A vending kiosk rolls on four swivel castors. Each castor needs a seat under the base frame, and this part is that seat.

- Datum: the castor's swivel axis, and the underside of the frame beam above it.
- The beam is a steel square tube, 40 mm wide with 2 mm walls, centred over the axis and running past on both sides.
- The castor's top plate is 73 mm square and 5 mm thick, with four 9 mm holes at 58 x 58 mm, square to the beam.
- M8 x 16 bolts come from below. A castor must be changeable from below with one spanner.
- On an uneven floor two castors carry the whole 350 kg, so one seat takes 1720 N. The wheel touches the floor 36 mm off the axis, in any direction.
- Indoor floor, wet mopping.
- 800 a year.

The bolts sit 29 mm from the axis and the beam reaches only 20 mm, so the seat has to spread wider than the tube. A 2 mm tube wall couldn't hold the threads anyway.

I take a flat S235 plate, 90 mm square and 8 mm thick, which leaves 8.5 mm around the castor's plate. It is welded to the beam. With the wheel trailing sideways, the load acts 16 mm outside the beam's edge: 1720 N x 16 mm / (90 x 8² / 6) = 29 MPa, which is low for this steel.

The thickness is really set by the thread. Four M8 holes tapped straight into the plate get one diameter of engagement, and no nut has to be held from above. The bolts come 3 mm through and clear the beam by 5 mm.

The plate is laser-cut with R6 corners, then drilled and tapped. The threads are masked when the frame is powder coated.

CAD program (CadQuery, mm):

```python
"""Castor pad, about the swivel axis: z = 0 is its lower face, on the castor's plate; the beam's underside is at z = 8."""

import cadquery as cq

CASTOR_PITCH = 58
PAD = 90
PAD_T = 8

result = (
    cq.Workplane("XY")
    .rect(PAD, PAD)
    .extrude(PAD_T)
    .edges("|Z")
    .fillet(6)
    .faces(">Z")
    .workplane(origin=(0, 0, PAD_T))
    .rarray(CASTOR_PITCH, CASTOR_PITCH, 2, 2)
    .hole(8)
)
```
